We need the rear panel that joins the two side channels of a lift-off microplate magazine. Heights are from the deck it stands on, widths from its middle, depths backward from the channels' rear faces.

- Channels: rear faces flat from 45 to 64.4 mm out; M3 threads 57.5 mm out, at 42.5, 155.5 and 268.5 mm up. Only the channels stand on the deck. They are set on a gauge while this part is tightened.
- Corner guides: 35.5 mm high, reaching in to 55.2 mm; faces 2.3 mm back. They locate the magazine with 0.3 mm play.
- Deck pin: 6 mm thick, 11 mm high, 4 mm back, 40.5 mm to the left or right.
- Lift jaw: rises in the middle to 24.5 mm up, 3.5 mm back.
- Carrying bail: folded back, it rests on this part 63 mm out, about 270 mm up.

With one side held, a 250 N bail pull puts up to 125 N across this part. Spills, 70% ethanol, 10 to 40 °C. 300 a year.

The panel must join two channels, fit the corner guides and clear the deck pin. I cut it by laser from 2 mm 5052-H32 aluminium, then bend, roll and anodise it; 300 a year would hardly pay for a press tool.

Its ends are flat from 52 to 63 mm out, on the flat of the channels, and their 2 mm leaves the guides 0.3 mm play. Between them the sheet bows back 12.6 mm, which stiffens it across the 115 mm between screw rows.

Holes of 3.4 mm let the M3 screws shift 0.2 mm for the gauge, and lie 3.8 mm clear of the bends. Three a side share the load: 125/3 = 42 N each in direct shear.

An arch of 53 mm radius, centred 5 mm up, passes the lift jaw, and the pin with 9 mm beside it, and leaves two flat feet for the guides. The feet end 0.5 mm above the deck. The sides rise to 278 mm to meet the bail; the top edge dips to 251 mm.

CAD program (FreeCAD, mm):

```python
"""Back wall."""

from math import cos, radians, sin, sqrt

import FreeCAD as App
import Part
from FreeCAD import Vector

MAG_H = 304
SHEET_X, LIFT_OFF = 63, 0.5
BACK_T, BACK_H, BACK_DIP, BACK_BOW, BACK_ANGLE = 2, 278, 251, 52, 26
CUT_X, ARCH_R, ARCH_Z, BOW_FLAT = 53, 53, 5, 2.5
BACK_SCREWS = [(57.5, 42.5 + 113 * i) for i in range(3)]
CORNER_R = 1.5
STEPS = 100

CLEAR = {2.5: 2.7, 3: 3.4, 4: 4.5, 5: 5.5}

ANGLE = radians(BACK_ANGLE)
BEND_R = 1.5 * BACK_T


def bow_radius(t, x, angle):
    """The middle radius of a bow that leaves its flat ends at x, by bends of one thickness."""
    return (x - BOW_FLAT * cos(radians(angle))) / sin(radians(angle)) - 1.5 * t


def arch(x):
    """The height of the arch at the bottom of the sheet."""
    return ARCH_Z + sqrt(ARCH_R**2 - x**2)


def dip(x):
    """The height of the top edge, which dips in an arc."""
    sag = BACK_H - BACK_DIP
    r = (CUT_X**2 + sag**2) / (2 * sag)
    return BACK_DIP + r - sqrt(r**2 - x**2)


# Each of these gives the point at u (0 to 1) along a stretch of the sheet, d off its middle.
def bend(u, d):
    a, r = u * ANGLE, BEND_R - d
    return Vector(BACK_BOW - r * sin(a), BACK_T / 2 + BEND_R - r * cos(a), 0)


def rise(u, d):
    return bend(1, d) + Vector(-cos(ANGLE), sin(ANGLE), 0) * (BOW_FLAT * u)


def bow(u, d):
    r = bow_radius(BACK_T, BACK_BOW, BACK_ANGLE)
    a = ANGLE * (1 - 2 * u)
    centre_y = rise(1, 0).y - r * cos(ANGLE)
    return Vector((r + d) * sin(a), centre_y + (r + d) * cos(a), 0)


def beyond(along, height, direction):
    """All that lies past an edge of the sheet, with the edge cut square to the sheet."""
    params = [i / STEPS for i in range(-1, STEPS + 2)]
    edges = []
    for d in (-0.75 * BACK_T, 0.75 * BACK_T):
        points = [along(u, d) + Vector(0, 0, height(along(u, 0).x)) for u in params]
        curve = Part.BSplineCurve()
        curve.interpolate(Points=points, Parameters=params)
        edges.append(curve.toShape())
    return Part.makeRuledSurface(edges[0], edges[1]).extrude(Vector(0, 0, direction * MAG_H))


def stretch(along, straight=False):
    """One stretch of the bowed sheet, between the arch and the dip."""
    sides = []
    for d in (-BACK_T / 2, BACK_T / 2):
        start, middle, end = [along(u, d) for u in (0, 0.5, 1)]
        sides.append(Part.LineSegment(start, end) if straight else Part.Arc(start, middle, end))
    ends = [Part.LineSegment(along(u, -BACK_T / 2), along(u, BACK_T / 2)) for u in (0, 1)]
    profile = Part.Wire([c.toShape() for c in (sides[0], ends[1], sides[1], ends[0])])
    solid = Part.Face(profile).extrude(Vector(0, 0, MAG_H))
    return solid.cut(beyond(along, arch, -1)).cut(beyond(along, dip, 1))


def flat_end():
    """The flat end of the sheet at +x, with its screw holes."""
    def p(x, z):
        return Vector(x, 0, z)

    r = CORNER_R
    k = r * (1 - sqrt(0.5))
    middle = (BACK_BOW + CUT_X) / 2
    outline = [
        Part.Arc(p(BACK_BOW, arch(BACK_BOW)), p(middle, arch(middle)), p(ARCH_R, ARCH_Z)),
        Part.LineSegment(p(ARCH_R, ARCH_Z), p(ARCH_R, LIFT_OFF)),
        Part.LineSegment(p(ARCH_R, LIFT_OFF), p(SHEET_X - r, LIFT_OFF)),
        Part.Arc(p(SHEET_X - r, LIFT_OFF), p(SHEET_X - k, LIFT_OFF + k), p(SHEET_X, LIFT_OFF + r)),
        Part.LineSegment(p(SHEET_X, LIFT_OFF + r), p(SHEET_X, BACK_H - r)),
        Part.Arc(p(SHEET_X, BACK_H - r), p(SHEET_X - k, BACK_H - k), p(SHEET_X - r, BACK_H)),
        Part.LineSegment(p(SHEET_X - r, BACK_H), p(CUT_X, BACK_H)),
        Part.Arc(p(CUT_X, BACK_H), p(middle, dip(middle)), p(BACK_BOW, dip(BACK_BOW))),
        Part.LineSegment(p(BACK_BOW, dip(BACK_BOW)), p(BACK_BOW, arch(BACK_BOW))),
    ]
    end = Part.Face(Part.Wire([c.toShape() for c in outline])).extrude(Vector(0, BACK_T, 0))
    for x, z in BACK_SCREWS:
        end = end.cut(Part.makeCylinder(CLEAR[3] / 2, BACK_T, p(x, z), Vector(0, 1, 0)))
    return end


side = [flat_end(), stretch(bend), stretch(rise, straight=True)]
other_side = [s.mirror(Vector(0, 0, 0), Vector(1, 0, 0)) for s in side]
wall = stretch(bow).multiFuse(side + other_side)

result = wall
Part.show(result)
```
